Below a conveyor there's an opening between a fixed pan and a steering roller, through which fingers could reach a belt nip. I want a bar across it.

Measure from the roller's axis, x toward the inlet, z up. The roller is 50 mm thick. The pan begins at x = 40 and runs on toward the inlet, with its underside at z = 5. The bar hangs between two brackets, 720 mm apart and 20 mm thick, with 6.6 mm holes at x = 36 and 52, z = -4, for M6 × 30 screws. The brackets and the roller move together by 10 mm each way along x. The pan stays.

At every setting the bar must lap the pan, and leave under 5 mm to both roller and pan. Someone may press on its middle with 100 N. One per machine, 40 a year.

A straight flat bar is enough: 30 × 10 mm in S235, sawn to 720 mm and tapped in its ends.

Centred between the screws at x = 44, it spans 29 to 59 mm. That leaves 4 mm to the roller, which never changes because both move together. It laps the pan by 19 mm in mid-setting, and by 9 mm at worst. Its top is at z = 1, so it slides 4 mm under the pan.

The ends carry two M6 threads each, 16 mm apart and 12 mm deep. The screws reach 10 mm in. With two of them the bar can't turn and open the gap. A 10 mm thickness still leaves 2 mm of steel beside each thread.

Taken as freely supported, the bar bends 1.5 mm under 100 N, less than the gap over it.

CAD program (build123d, mm):

```python
"""Lap bar, drawn from its own middle, which sits at x = 44, z = -4 from the roller's axis. Its length runs along y."""

import math
from build123d import *

PZ = (0, 0, 1)
UP = (Align.CENTER, Align.CENTER, Align.MIN)
SIDES = (-1, 1)  # near, far
M = {3: (3, 0.5), 4: (4, 0.7), 5: (5, 0.8), 6: (6, 1), 8: (8, 1.25), 10: (10, 1.5), 12: (12, 1.75), 16: (16, 2), 20: (20, 2.5)}  # ISO 261: diameter, pitch
RUN_OUT, DRILL_POINT = 3, 118  # pitches of core hole under a blind thread; the drill's angle
BLIND_M6 = 12  # depth of thread
BED_W = 700
FOOT_BAR_W = 40
FOOT_BAR_Y = (BED_W + FOOT_BAR_W) / 2
HANGER_W = 20
NIP_BAR_T = 10
AXLE_L = 2 * FOOT_BAR_Y - HANGER_W
LAP_BAR = 30
LAP_SCREW_X = 8


def aim(point, way=PZ, x=None):
    """A place with its z axis along way."""
    return Location(Plane(origin=point, x_dir=x, z_dir=way))


def drill(d, depth, way, points):
    with Locations(*[aim(p, way) for p in points]):
        Cylinder(d / 2, depth, align=UP, mode=Mode.SUBTRACT)


def core(size):
    """The tap drill of a thread."""
    return round(size[0] - size[1], 1)


def tap(size, length, way, points, depth=None):
    """Blind threads, with the core hole and the drill's point beyond them."""
    r, depth = core(size) / 2, depth or length + RUN_OUT * size[1]
    drill(size[0], length, way, points)
    drill(2 * r, depth, way, points)
    with Locations(*[aim(p, way) * Pos(0, 0, depth) for p in points]):
        Cone(r, 0, r / math.tan(math.radians(DRILL_POINT / 2)), align=UP, mode=Mode.SUBTRACT)


with BuildPart() as bar:
    Box(LAP_BAR, AXLE_L, NIP_BAR_T)
    for s in SIDES:
        tap(M[6], BLIND_M6, (0, -s, 0), [(t * LAP_SCREW_X, s * AXLE_L / 2, 0) for t in SIDES])

result = bar.part
```
